Cleaned air leaves a fume collector through this front panel, 30 a year; a side panel with 0.037 m² of openings helps, and together they pass 4,200 m³/h. From the collector's middle and the floor, the panel fills the front from x = -575, its left edge, to the next sheet at 100, and from 40 up to the roof at 2,168. Behind it are a corner post as far as x = -513, the fan chamber from there to a partition at -180, and beyond that a sealed gap with no air flow; the fan's motor hangs down to 980. Above the motor, from 1,350 up, the fan's open wheel turns at 4,100 rpm; it is 306 across, and its rim comes within 420 of the panel.

A flat sheet of DC01, 2 mm thick, is laser-cut, welded to the frame and painted. Formed louvres would need a press tool that 30 a year can't repay, so the openings are plain slots.

There are eleven, 520 x 18 with round ends, sloping 31 degrees and 42.5 apart in height. That leaves bars of 18 between them. An upright web, 20 wide, is left uncut across the middle of the slots and ties the bars together: 100 N on one bends it at most 6 past the next, which opens the slot to 19. The slots lie between 127 and 828 above the floor, below the fan's motor.

The slots start at the post but run on past the partition, where their right-hand ends pass no air. Less the web, about 360 of each slot's length works, so the eleven give 0.071 m². With the side panel that makes 0.108 m², and 1.17 m³/s leaves at about 11 m/s.

The fan's wheel sets the slots' width, as it is about 680 from the top one. Six slots of 34 would pass the air too, but slots over 20 wide need 850 to keep an arm out of reach (ISO 13857), and they would fall 170 short. Slots of 12 to 20 need only 120. Noise at 11 m/s is still to be tested.

CAD program (build123d, mm):

```python
"""Louvre sheet."""

from build123d import *

def span(size, middle=0):
    return middle - size / 2, middle + size / 2


UP = (0, 0, 1)
EAST = (1, 0, 0)
NORTH = (0, 1, 0)
SKIN = 2  # covers and wall sheets
COLLECTOR_HALF = 575
COLLECTOR_H = 2170
COLLECTOR_FLOOR = 60
FRONT_SEAMS = (100, 265)
LOUVRE = (520, 18)  # over 20 wide, an arm could reach the fan's wheel
LOUVRE_AT = (-290, 690)
LOUVRE_PITCH = 42.5
LOUVRE_SLANT = -31
LOUVRE_WEB = 20  # left uncut across the slots, so that the bars can't be pushed apart


def across(axis, level):
    """The sketch plane across an axis: (y, z) for X, (x, z) for Y, (x, y) for Z."""
    return {"X": Plane.YZ.offset(level), "Y": Plane.XZ.offset(-level), "Z": Plane.XY.offset(level)}[axis]


def pull(sketch, axis, reach, mode=Mode.ADD):
    extrude(sketch, reach[1] - reach[0], dir={"X": EAST, "Y": NORTH, "Z": UP}[axis], mode=mode)


def block(x, y, z, mode=Mode.ADD):
    with Locations((min(x), min(y), min(z))):
        Box(abs(x[1] - x[0]), abs(y[1] - y[0]), abs(z[1] - z[0]), align=Align.MIN, mode=mode)


def slots(axis, reach, size, points, angle=0, mode=Mode.SUBTRACT):
    with BuildSketch(across(axis, reach[0])) as plan:
        with Locations(*points):
            SlotOverall(*size, rotation=angle)
    pull(plan.sketch, axis, reach, mode)


def collector_height():
    return COLLECTOR_FLOOR - 20, COLLECTOR_H - SKIN


with BuildPart() as panel:
    block((-COLLECTOR_HALF, FRONT_SEAMS[0]), span(SKIN), collector_height())
    slots("Y", span(SKIN), LOUVRE, [(LOUVRE_AT[0], LOUVRE_AT[1] - k * LOUVRE_PITCH) for k in range(11)], LOUVRE_SLANT)
    block(span(LOUVRE_WEB, LOUVRE_AT[0]), span(SKIN), collector_height())

result = panel.part
```
